One cable seal has to fit every cord from 15 to 28 mm on our watertight connector, outdoors, for 10,000 connectors a year. The electrician adapts it on site with bare hands.

Call its rear face z = 0, forward into the connector. It lies in a bore of 41.2 mm, which narrows at 30 degrees to the axis from z = 2 to a throat of 36 at z = 6.5. The throat is 0.8 long. Beyond it the connector is open, at least 38 across, for at least 40 mm.

A flat ring, 36.7 inside and 40.7 outside, pushes on the rear face. A nut drives it, and always stops at the same place, whatever the cord. The cord's pull is held elsewhere.

Since the nut always stops at the same place, its stroke can't make up for 13 mm of difference in cords. The seal on the cord must come from stretch instead. So a stepped nose grows forward from the body: four rings, each 4.5 mm long, with bores of 24.5, 21, 17.5 and 14 mm. The electrician peels rings off until the last one is 1 to 4.5 mm smaller than the cord. Between rings the wall is only 1 mm, so they tear there. Each bore tapers in, to lead the cord through.

The body seals outside. It is 41.2 mm in diameter with a 28 mm bore, and its cone is made 1.4 mm too far forward for the seat. The nut presses that out, which squeezes the rubber by 1.4 × tan 30° = 0.8 mm in radius.

Chloroprene stands weather and oil. The part is compression moulded, and the plain rear face makes a good parting.

The model, in build123d:

```python
"""Grommet."""

from math import radians, tan
from build123d import *

DRAFT = 0.5
GLAND_R, THROAT_R, CONE_SEAT_Z, SEAT_ANGLE = 20.6, 18, -139, 30
THROAT_Z = CONE_SEAT_Z + (GLAND_R - THROAT_R) / tan(radians(SEAT_ANGLE))
GROMMET_Z, GROMMET_L, GROMMET_BORE_R = -141, 12, 14
PEEL_RINGS, PEEL_STEP, PEEL_L, PEEL_WEB = 4, 1.75, 4.5, 1  # bores 24.5, 21, 17.5 and 14, each stretched by a cord 1 to 4.5 larger


def revolved(*outline, span=(0, 360)):
    """An outline of (r, z) turned about Z."""
    with BuildPart() as body:
        with BuildSketch(Plane.XZ.rotated((0, 0, span[0]))):
            Polygon(*outline, align=None)
        revolve(axis=Axis.Z, revolution_arc=span[1] - span[0])
    return body.part


def post(r, root, tip, draft=DRAFT, rounded=0):
    """A round post, or the core of a hole, that narrows from its root; its tip may be rounded."""
    with BuildPart() as body:
        add(revolved((0, root), (r, root), (r - abs(tip - root) * tan(radians(draft)), tip), (0, tip)))
        if rounded:
            fillet(body.edges().sort_by(Axis.Z)[-1 if tip > root else 0], rounded)
    return body.part


def grommet_bore():
    with BuildPart() as bore:
        add(post(GROMMET_BORE_R, 0, GROMMET_L, draft=0))
        for k in range(PEEL_RINGS):
            r = GROMMET_BORE_R - k * PEEL_STEP
            with Locations((0, 0, GROMMET_L + k * PEEL_L)):
                add(revolved((0, 0), (r, 0), (r - PEEL_STEP, PEEL_L / 2), (r - PEEL_STEP, PEEL_L), (0, PEEL_L)))
    return bore.part


# Drawn free: the nut presses its cone 1.4 into the handle's seat
# Rings are peeled off its nose until the last one is a tight fit on the cord
start, end = CONE_SEAT_Z - GROMMET_Z + 1.4, THROAT_Z - GROMMET_Z + 1.4
with BuildPart() as grommet:
    add(revolved((0, 0), (GLAND_R, 0), (GLAND_R, start), (THROAT_R, end), (THROAT_R - 0.5, GROMMET_L), (0, GROMMET_L)))
    for k in range(PEEL_RINGS):
        add(post(GROMMET_BORE_R - k * PEEL_STEP + PEEL_WEB, GROMMET_L, GROMMET_L + (k + 1) * PEEL_L, draft=0))
    add(grommet_bore(), mode=Mode.SUBTRACT)

result = grommet.part
```
